A grooved wheel rolls on a taut wire, and this part carries its 3 mm shank in two 3 × 7 × 3 mm ball bearings and passes the string's vibration into a sound box. Counting back from the wire's vertical plane, the wheel's rear face is at 2.3 mm and the face of a 24 mm glued patch at 9 mm; patch and shell are together 2.1 mm thick with a 9 mm hole on the wheel's axis, and a stiffening bar crosses the hole behind. The wheel bears up to 8.3 N upward from the wire, and five of these are made a year.

Between wheel and patch there are 6.7 mm, and the two bearings side by side need 6. I make the body 6.2 mm thick. That leaves 0.5 mm of air behind the wheel and a 0.2 mm lip, backed by the spigot, for the rear bearing to seat on.

The load acts 9 mm in front of the patch, so it tries to peel the foot off: 8.3 × 9 = 75 N mm. The body is therefore taller than wide, 16 × 10 mm, which keeps the glue's bending stress near 0.2 MPa. Beside the bearings 1.5 mm of wall remains.

A spigot just under 9 mm in diameter and 2 mm long centres the part in patch and shell and ends before the bar.

Phenolic laminate is light, stiff and easy to glue. It is milled from a block, the 7 mm bearing seat from the front and the spigot from behind, with a 5.5 mm hole through both.

CAD program (CadQuery, mm):

```python
"""Bridge. The origin lies on the wheel's axis at the patch's face, with z toward the wheel and y up.

BRIDGE_Y and BELLY_Y count back from the wire's vertical plane, BRIDGE_LOW and BRIDGE_TOP up from the wire's axis, which is 2.425 below the wheel's.
"""

import cadquery as cq

WIRE_D = 0.45  # the wire that the wheel rolls on
SLIP = 0.02  # hub that a screw holds on a shaft, or seat with retaining compound
BOND = 0.06  # glued round seat
EDGE = 0.3  # lead-in at the mouth of the bearing seat
B683_D, B683_WIDTH = 7, 3
BELLY_Y = 10
BRIDGE_Y = 2.8
BRIDGE_W = 10
BRIDGE_LOW = -5
BRIDGE_TOP = 11
PATCH_T = 1
BRIDGE_T = BELLY_Y - PATCH_T - BRIDGE_Y
BRIDGE_SPIGOT, BRIDGE_SPIGOT_L, BRIDGE_BORE = 9, 2, 5.5  # the spigot sits in patch and shell; the bore runs through body and spigot
SADDLE_ROOT = 4.4
SADDLE_Z = (SADDLE_ROOT + WIRE_D) / 2

bridge = (
    cq.Workplane("XY")
    .moveTo(0, (BRIDGE_LOW + BRIDGE_TOP) / 2 - SADDLE_Z)
    .rect(BRIDGE_W, BRIDGE_TOP - BRIDGE_LOW)
    .extrude(BRIDGE_T)
    .edges("|Z")
    .fillet(2)
    .faces("<Z")
    .workplane(origin=(0, 0, 0))
    .circle((BRIDGE_SPIGOT - BOND) / 2)
    .extrude(BRIDGE_SPIGOT_L)
    .faces(">Z")
    .workplane(origin=(0, 0, 0))
    .cboreHole(BRIDGE_BORE, B683_D + SLIP, 2 * B683_WIDTH)
    .faces(">Z")
    .workplane(origin=(0, 0, 0))
    .cskHole(B683_D, B683_D + 2 * EDGE, 90, depth=1)
)

result = bridge
```
